A robot of up to 2,000 kg is moved by fork truck. Each fork enters a pocket at the robot's side and lifts it from there.

Requirements for one pocket:
- Take a fork of 150 × 60 mm from either end, with room to steer it in.
- Sit on a steel bracket, to which it is joined for good. The bracket's upper edge is a U of 15 mm plate: a back 400 mm long, and a wing at each end that reaches 165 mm out from the back's rear face.
- Carry half the robot, 9.8 kN, pressed upward on the inside of the pocket.
- Leave no sharp edge where hands guide the fork.
- Stand in a workshop for years, with splashes.

Two pockets per robot make 2,000 a year.

A standard rectangular steel tube is already a pocket, so the part is a length of 180 × 100 × 5 mm section in S235, which welds readily to the bracket. Sawing is the only forming step.

Inside it measures 170 × 90 mm, which leaves 20 mm beside the fork and 30 mm above it. When the truck lifts, the fork bears near the side walls. With 4.9 kN on each side, 10 mm from the wall, over the full length, the roof bends with 4,900 × 10 / (480 × 5² / 6) = 25 MPa. That leaves a good margin for a fork that enters askew.

The length of 480 mm overhangs the 400 mm bracket by 40 mm at each end. The long cut edges at both mouths are broken by 0.2 mm by hand.

Bare S235 would rust under the splashes, so the pocket is painted inside and out, together with its bracket, once they are welded.

The part in CadQuery (millimetres):

```python
"""Fork pocket."""

import cadquery as cq

DEBURR = 0.2


def deburr(part):
    """Breaks the long square edges that laser or saw leave on a sheet or tube."""
    return part.faces("<X or >X").edges().chamfer(DEBURR)


FORK_L, FORK_W, FORK_H, FORK_WALL, FORK_CORNER = 480, 180, 100, 5, 12

bore = (
    cq.Workplane("XY")
    .box(FORK_L, FORK_W - 2 * FORK_WALL, FORK_H - 2 * FORK_WALL)
    .edges("|X")
    .fillet(FORK_CORNER - FORK_WALL)
)

pocket = (
    cq.Workplane("XY")
    .box(FORK_L, FORK_W, FORK_H)
    .edges("|X")
    .fillet(FORK_CORNER)
    .cut(bore)
)

result = deburr(pocket)
```
